- Purpose: keep water out of the battery and electronics box of a pool robot, at the joint between its base and top.
- Groove in the base: 3.2 mm wide and 2.5 mm deep, with square walls. Its outer edge measures 86.4 x 263.6 mm with corners of radius 13.8 mm, its inner edge 80.0 x 257.2 mm with corners of radius 10.6 mm.
- The top is flat over the groove, and its flange closes face to face on the base. Screws along the sides are 59 mm apart.
- Pressure: 0.2 bar from outside at 2 m depth, 0.5 bar from inside in the leak test.
- The box is plastic, so the closing force must stay low.
- It may be opened for repair and closed again.
- Quantity: 20,000 a year.

A joint in a cord is where a seal like this would leak first, so the ring is pressed endless, in silicone. Silicone is soft enough for plastic flanges, and recovers when the box is opened.

The section is a plain rectangle, 2.1 mm wide and 3.2 mm high. Since the flanges meet face to face, the groove's depth alone sets the squeeze: (3.2 - 2.5) / 3.2 = 22 %. Screw torque can't overdo it.

Rubber changes shape but hardly volume, so it needs room sideways. Squeezed to 2.5 mm, the section grows to about 2.1 x 3.2 / 2.5 = 2.7 mm wide, inside a 3.2 mm groove. Had it filled the groove from the start, the flanges would not close.

The ring follows the middle of the groove with 0.55 mm free on each side. It measures 85.3 x 262.5 mm outside, with its corners moulded in, so it lies in place without stretching.

The part in CadQuery (millimetres):

```python
"""Box gasket. Squeezed by a fifth"""

import cadquery as cq

BOX_X = 39.4
BOX_Y = (-128, 128)


def box_plan(out, z0, z1):
    """The outline of the sealed box, let out all round."""
    return (
        cq.Workplane("XY", origin=(0, (BOX_Y[0] + BOX_Y[1]) / 2, z0))
        .rect(2 * (BOX_X + out), BOX_Y[1] - BOX_Y[0] + 2 * out)
        .extrude(z1 - z0)
        .edges("|Z")
        .fillet(10 + out)
    )


gasket = box_plan(3.25, 0, 3.2).cut(box_plan(1.15, 0, 3.2))

result = gasket
```
